Each arm of a 32 g indoor quadcopter ends in a peg that points down, and this part goes on it to stand the craft on the floor and soften landings. The peg is 3.6 mm in diameter and 3 mm long, with a barb of 3.78 mm diameter 2.5 mm below its shoulder. The shoulder is flat out to 7.7 mm diameter and must sit 5.6 mm above the floor. In the worst landing the craft falls flat from 100 mm onto a hard floor, about 8 mJ for each of its four feet. It should stay on without a separate fastener, and 800,000 are needed a year.

A soft part can be both the cushion and its own fastening, so I injection mould it in TPE. The hole is 3.3 mm, 0.3 mm under the peg, and stretches further over the barb, then closes above it. A countersink to 4.2 mm at the mouth leads the peg in.

The hole is 4.1 mm deep and the peg only 3, so 1.1 mm stays free under the peg's end, above a floor of 1.5 mm. On a hard landing the foot's wall squeezes first, before the peg can bear on that floor.

Outside it is 5.6 mm high and tapers from 7.0 mm at the top to 6.6 mm below, which gives draft and keeps it within the flat shoulder. The lower edge is rounded by 1.4 mm, so the foot slides rather than catches when the craft lands with some sideways speed.

The model, in build123d:

```python
"""Foot."""

from build123d import *

UP = (Align.CENTER, Align.CENTER, Align.MIN)
CUP_Z = 5.6
PEG_D = 3.6
FOOT_TIGHT = 0.3
FOOT_D, FOOT_ROUND, FOOT_FLOOR = 6.8, 1.4, 1.5

with BuildPart() as foot:
    Cone(FOOT_D / 2 - 0.1, FOOT_D / 2 + 0.1, CUP_Z, align=UP)
    fillet(foot.edges().group_by(Axis.Z)[0], FOOT_ROUND)
    with Locations((0, 0, CUP_Z)):
        CounterSinkHole((PEG_D - FOOT_TIGHT) / 2, PEG_D / 2 + 0.3, CUP_Z - FOOT_FLOOR, 90)

result = foot.part
```
